On the fixed mast of a coaxial drone, a swashplate tilts 8° each way about a point on the axis. Design the part that carries it there. All heights are from that point.

The mast is 7075 tube, 20 × 16 mm, and bends most at this place: the part should at least triple the stiffness there. It is clamped with 4 kN between the servo deck's hub, 41.5 mm below, and a 0.5 mm shim under a bearing's inner ring, 37 mm above. The hub's top has a recess of 21.6 mm for an O-ring, which the part must close. From 18 to 35 mm up, a rotor hub with a 24.5 mm bore turns round it.

The swashplate brings two bronze seats of 13.53 mm spherical radius, with mouths of 25.85 mm. One of them must pass over an end of the part. It gets wet. We build 150 a year.

Stiffness picks the material. A tube of 23 mm outside clears the turning hub by 0.75 mm, which leaves a wall of about 1.5 mm. In stainless steel that wall has roughly three times the mast's bending stiffness (193 GPa × 5,800 mm⁴ against 71 × 4,600). The same wall in aluminium would add only 1.3 times the mast's, short of the tripling asked for. The clamping load puts 4,000 / 100 = 40 MPa on it.

The ball, 27 mm across, is part of the tube, so no joint can creep under the swashplate. The length is 78 mm, from the deck's hub to the shim.

The lower end has a foot, 25.6 mm wide and 1.5 high. It covers the O-ring's recess and still slips through a seat's 25.85 mm mouth.

Ball and bore are turned in one set-up, so that the ball runs true to the mast. Grade 303 cuts freely and runs well against bronze; it is blackened.

The model, in build123d:

```python
"""Swash sleeve."""

import math
from build123d import *

SWASH_Z = 361.5
DRUM_Z = 424
SLIP_R = 10.015  # bores that slide on the mast
SLEEVE_R, SLEEVE_FOOT_R, SLEEVE_FOOT_H = 11.5, 12.8, 1.5
BEARING_W = 7
BEARING_U, SPACER_L = 5.5, 6
STACK_U = BEARING_U + 2 * BEARING_W + SPACER_L
SWASH_BALL_R = 13.5
SWASH_SHIM_T = 0.5  # peeled from 1 until both link bolts slide in with the mast nuts tight: 0.5 with the widest bearings, 0.74 with the narrowest
DECK_HUB_Z = 320


def segments(points):
    """The sides of a closed polygon as (start, end, middle of an arc or None). A third value rounds its corner, or chamfers it if negative."""
    corners = []
    for k, point in enumerate(points):
        here, size = Vector(point[:2]), point[2] if len(point) > 2 else 0
        a, b = ((Vector(points[i % len(points)][:2]) - here).normalized() for i in (k - 1, k + 1))
        half = math.radians(a.get_angle(b)) / 2
        back = size / math.tan(half) if size > 0 else -size
        middle = here + (a + b).normalized() * (size / math.sin(half) - size) if size > 0 else None
        corners.append((here + a * back, here + b * back, middle))
    sides = [side for corner, after in zip(corners, corners[1:] + corners[:1]) for side in (corner, (corner[1], after[0], None))]
    return [side for side in sides if (side[1] - side[0]).length > 1e-6]


def outline(points, plane=Plane.XY):
    """The sketch of such a polygon."""
    return plane * Face(Wire([Edge.make_line(a, b) if m is None else Edge.make_three_point_arc(a, m, b) for a, b, m in segments(points)]))


def section(points):
    """The sketch of a turned piece, from its (radius, height) corners."""
    return outline(points, Plane.XZ)


SLEEVE_Z0, SLEEVE_Z1 = DECK_HUB_Z - SWASH_Z, DRUM_Z - STACK_U - SWASH_SHIM_T - SWASH_Z
BALL_HALF = math.sqrt(SWASH_BALL_R**2 - SLEEVE_R**2)
SWASH_SLEEVE_SECTION = [(SLIP_R, SLEEVE_Z0, -0.2), (SLEEVE_FOOT_R, SLEEVE_Z0), (SLEEVE_FOOT_R, SLEEVE_Z0 + SLEEVE_FOOT_H), (SLEEVE_R, SLEEVE_Z0 + SLEEVE_FOOT_H, 0.4),
                        (SLEEVE_R, -BALL_HALF), (SWASH_BALL_R**2 / SLEEVE_R, 0, SWASH_BALL_R), (SLEEVE_R, BALL_HALF), (SLEEVE_R, SLEEVE_Z1, -0.2), (SLIP_R, SLEEVE_Z1, -0.2)]
points = SWASH_SLEEVE_SECTION

with BuildPart() as piece:
    revolve(section(points), Axis.Z)

result = piece.part
```
